A band saw's frame slides up and down on two columns. The one on the right lifts it. The one wanted here only keeps the frame from swinging round the other, and so keeps the cut square.

Heights are from the bed's top. The column stands in an iron pedestal with a 60 mm bore, 77 mm deep, and must sit there without play. An iron sleeve with a 60 mm bore, 111 mm long, runs on it between 128 and 574 mm, greased weekly and wiped at both ends. A lid on the frame comes down to 657 mm above the column.

Worst load: a stalled band pushes up on the frame with an estimated 4 kN, 145 mm in front of the columns. Assume this column takes the whole 0.58 kN m. Chips and coolant fly around it every day. Yearly need: 300.

The sleeve needs a straight, hard surface that chips cannot score and coolant cannot rust. I use a solid C45 bar, turned, induction-hardened to 55 HRC, ground and hard-chromed.

It has two diameters. The lowest 77 mm are 0.06 mm over the pedestal's bore and are pressed in, so no clamp or screw can work loose. The rest is ground to 59.91 mm; 0.02 mm of chrome all round brings it to 59.95, which leaves the sleeve 0.05 mm of play.

The column is 650 mm long. It ends 76 mm above the sleeve at the top of the lift, and 7 mm under the frame's lid at the bottom. Both ends have 2 mm chamfers, which lead it into the pedestal and the sleeve onto it.

Bending is mild: 0.58 kN m on the section modulus of a 60 mm bar, 21,200 mm³, is 27 N/mm².

The model, in FreeCAD:

```python
"""Left column."""

import FreeCAD as App
import Part
from FreeCAD import Vector

TABLE_Z = 625
COLUMN_D = 60
UNDER_CHROME = 0.09
PRESS = 0.06
ROD_D = COLUMN_D - UNDER_CHROME
POST_Z = 702
LEFT_TOP = 1275


def turned(profile):
    """A closed profile of (diameter, z), revolved about z."""
    points = [Vector(d / 2, 0, z) for d, z in profile]
    section = Part.Face(Part.makePolygon(points + points[:1]))
    return section.revolve(Vector(0, 0, 0), Vector(0, 0, 1), 360)


def stepped(start, *steps, lead=1):
    """A shaft along z of steps (diameter, end), chamfered at both ends."""
    ends = [start, *(z for _, z in steps)]
    side = [(d, z) for (d, _), a, b in zip(steps, ends, ends[1:]) for z in (a, b)]
    (d0, z0), (d1, z1) = side[0], side[-1]
    return turned([(0, z0), (d0 - 2 * lead, z0), (d0, z0 + lead), *side[1:-1], (d1, z1 - lead), (d1 - 2 * lead, z1), (0, z1)])


column = stepped(0, (COLUMN_D + PRESS, POST_Z - TABLE_Z), (ROD_D, LEFT_TOP - TABLE_Z), lead=2)

result = column
Part.show(result)
```
